All cables and air enter the robot through one removable panel at the back of its base. Design that panel; we build 150 a year.

It closes a window of 114 × 54 mm, whose centre is the datum, with x across and y down. The casting has six M4 threads at x = 0 and ±62, y = ±33, and its face allows a panel up to 137 × 80 mm. A gasket lies between them.

The panel carries:
- a power socket with a 42.9 mm rear clamp and M3 screws on a 39.7 mm square; its cable nut is 50 mm across;
- an encoder socket with a 25 mm clamp and M3 screws on a 24.6 mm square; its nut is 32 mm across;
- two M12 air unions with 18 mm nuts;
- an M4 earth screw on the inside.

Fingers must fit between the two cable nuts. The sockets go in from outside. Coolant spray.

The panel takes the pull of heavy cables and has to press evenly on a gasket, so I use 4 mm DC01 sheet, cut by laser, tapped and zinc plated. At that thickness an M3 thread has eight turns, and the sockets need no loose nuts behind the panel.

It measures 136 × 78 mm with 6 mm corners. The power socket sits at (-32,0) and the encoder socket at (36,13). Their centres are 69 mm apart, which leaves 28 mm between the cable nuts for fingers. Their holes, 43.5 and 25.6 mm, pass the rear clamps with 0.6 mm to spare.

The air unions go above the smaller socket, at y = -15 and 24 mm apart, so their 18 mm nuts clear each other. The earth thread is at (4,2), in the free space between the sockets. Six 4.5 mm holes take the panel's own screws, no more than 66 mm apart along the edge.

CAD program (build123d, mm):

```python
"""Connector plate."""

import math
from typing import NamedTuple
from build123d import *

class Shell(NamedTuple):
    """Round receptacle: side and thickness of its flange, square of its screws, and diameters of its coupling, its rear barrel and its cable clamp."""
    side: float
    flange: float
    square: float
    front: float
    rear: float
    clamp: float

    @property
    def hole(self):
        return self.clamp + 0.6

    @property
    def screws(self):
        return ring(4, self.square * math.sqrt(2), 45)


PITCH = {2.5: 0.45, 3: 0.5, 4: 0.7, 5: 0.8, 6: 1, 8: 1.25, 10: 1.5}
CLEARANCE = {2.5: 2.9, 3: 3.4, 4: 4.5, 5: 5.5, 6: 6.6, 10: 11}
PANEL = (136, 78)
PANEL_SHEET = 4
POWER_AT, SIGNAL_AT, EARTH_AT, AIR_AT, AIR_PITCH = (-32, 0), (36, 13), (4, 2), (20, -15), 24  # 28 mm of room between the cables' coupling nuts of 50 and 32
SHELL_28 = Shell(side=50.8, flange=3.2, square=39.7, front=44.5, rear=41.3, clamp=42.9)  # MIL-DTL-5015, shell 28
SHELL_16 = Shell(side=31, flange=2, square=24.6, front=25.4, rear=23.8, clamp=25)  # MIL-DTL-26482, shell 16
UNION_HOLE = 12.3


def polar(radius, angle):
    return radius * math.cos(math.radians(angle)), radius * math.sin(math.radians(angle))


def ring(count, diameter, phase=0):
    return tuple(polar(diameter / 2, phase + k * 360 / count) for k in range(count))


def grid(xs, ys):
    return tuple((x, y) for x in xs for y in ys)


def row(start, pitch, count):
    return tuple(start + k * pitch for k in range(count))


def shifted(spots, by):
    return tuple((x + by[0], y + by[1]) for x, y in spots)


def level(z):
    return Plane.XY.offset(z)


DOWN = Align.CENTER, Align.CENTER, Align.MAX


class Tapped(NamedTuple):
    plane: Plane
    spots: tuple
    size: int
    depth: float
    through: bool = False

    @property
    def drilled(self):
        return self.depth + 3.5 * PITCH[self.size]

    def cut(self):
        with Locations(self.plane), Locations(*self.spots):
            Cylinder(self.size / 2, self.depth + self.through * 2.5 * PITCH[self.size], align=DOWN, mode=Mode.SUBTRACT)
            Cylinder((self.size - PITCH[self.size]) / 2, self.drilled, align=DOWN, mode=Mode.SUBTRACT)


def machine(*features):
    for feature in features:
        feature.cut()


PANEL_SCREWS = grid((-62, 0, 62), (-33, 33))
PANEL_SOCKETS = (SHELL_28, POWER_AT), (SHELL_16, SIGNAL_AT)
SOCKET_SCREWS = tuple(spot for shell, at in PANEL_SOCKETS for spot in shifted(shell.screws, at))
AIR_INLETS = grid(row(AIR_AT[0], AIR_PITCH, 2), AIR_AT[1:])
PANEL_THREADS = [Tapped(level(PANEL_SHEET), spots, size, PANEL_SHEET, True) for spots, size in ((SOCKET_SCREWS, 3), ((EARTH_AT,), 4))]


def connector_plate_outline():
    with BuildSketch() as outline:
        RectangleRounded(*PANEL, 6)
        for spots, d in (PANEL_SCREWS, CLEARANCE[4]), (AIR_INLETS, UNION_HOLE), *[((at,), shell.hole) for shell, at in PANEL_SOCKETS]:
            with Locations(*spots):
                Circle(d / 2, mode=Mode.SUBTRACT)
    return outline.face()


with BuildPart() as plate:
    extrude(connector_plate_outline(), PANEL_SHEET)
    machine(*PANEL_THREADS)

result = plate.part
```
